A motor's encoder cover carries a plug that the installer wants to point his own way. The cover is screwed to this part, which turns on the encoder's adapter and is then locked. Sizes are from the adapter's shoulder, angles from the top.

- Adapter: a nose 63.9 mm across behind a shoulder 92 mm across. Its track for locking, 4 mm wide and 0.5 mm deep, is centred 3 mm behind the shoulder.
- The shoulder has an arc groove, 1.8 mm deep on radius 36.5 mm; a 3 mm pin at 45° must run in it as a stop.
- Cover: rim 91 mm across, front face 6.5 mm behind the shoulder, three M3 screws on radius 40 mm, at 75° and every 120°, reaching 5.5 mm in.
- A tug of 50 N on the plug, 58 mm from the axis, must not turn it.
- Locking from outside with a key.
- 3,000 a year.

A plain ring, turned from 6061 tube and parted off, does this without a die of its own. It is 6.5 mm thick, as the cover's place demands, which also gives the cover screws their 5.5 mm of thread. The 64 mm bore turns on the nose with 0.1 mm of play, and the 92 mm outside is flush with the shoulder.

The tug makes 50 × 0.058 = 2.9 N m. Three radial M3 set screws, at about 1 kN each, hold 3 × 1,000 × 0.15 × 0.0315 = 14 N m. Their holes lie 3 mm from the front face, over the track. The wall is 14 mm deep, so 10 mm screws end below the surface.

Set screws, stop pin and cover screws begin at 15°, 45° and 75°, so no hole runs into another. The pin's hole is 2.98 mm for a press fit and goes right through.

The model, in CadQuery:

```python
"""Cover ring. Turns on the adapter, so that the receptacle can be pointed, and is locked by three set screws."""

from math import cos, radians, sin
import cadquery as cq

LEAD_IN = 0.5
DOWEL_PRESS = 0.02
M3_D = 3
DOWEL_D = 3
ADAPTER_D = 92
NOSE_D = 64
COVER_RING_T = 6.5
GRUB_Z = 3
GRUB_ANGLE = 15
STOP_R = 36.5
STOP_ANGLE = 45
COVER_SCREW_R = 40
COVER_SCREW_ANGLE = 75


def polar(r, angle):
    return r * cos(radians(angle)), r * sin(radians(angle))


def ring_of(r, count, start=0):
    return [polar(r, start + 360 * k / count) for k in range(count)]


COVER_SCREW_PLACES = ring_of(COVER_SCREW_R, 3, COVER_SCREW_ANGLE)
GRUB_ANGLES = [GRUB_ANGLE + 120 * k for k in range(3)]


def radial(r, angle, z):
    """The plane that looks outward at that radius and angle; its X runs along the axis."""
    return cq.Plane(origin=(*polar(r, angle), z), xDir=(0, 0, 1), normal=(*polar(1, angle), 0))


def step_up(d, z, edge=LEAD_IN):
    """A shoulder's chamfered edge, where the diameter d begins at z and goes on toward the rear."""
    return [(d - 2 * edge, z), (d, z + edge)]


def step_down(d, z, edge=LEAD_IN):
    return [(d, z - edge), (d - 2 * edge, z)]


def bore_contour(d, z0, z1, edge=LEAD_IN):
    return [(d + 2 * edge, z0), (d, z0 + edge), (d, z1 - edge), (d + 2 * edge, z1)]


def make_turned(outside, inside):
    section = [(d / 2, z) for d, z in [*outside, *reversed(inside)]]
    return cq.Workplane("XZ").polyline(section).close().revolve(360, (0, 0, 0), (0, 1, 0))


COVER_RING_OUTSIDE = [*step_up(ADAPTER_D, 0, 0.3), *step_down(ADAPTER_D, COVER_RING_T, 0.3)]
COVER_RING_INSIDE = bore_contour(NOSE_D, 0, COVER_RING_T)

ring = (
    make_turned(COVER_RING_OUTSIDE, COVER_RING_INSIDE)
    .copyWorkplane(cq.Workplane("XY", origin=(0, 0, COVER_RING_T)))
    .pushPoints(COVER_SCREW_PLACES)
    .hole(M3_D)
    .copyWorkplane(cq.Workplane("XY", origin=(0, 0, COVER_RING_T)))
    .pushPoints([polar(STOP_R, STOP_ANGLE)])
    .hole(DOWEL_D - DOWEL_PRESS)
)
for angle in GRUB_ANGLES:
    ring = ring.cut(cq.Workplane(radial(ADAPTER_D / 2 + 1, angle, GRUB_Z)).circle(M3_D / 2).extrude(-17))

result = ring
```
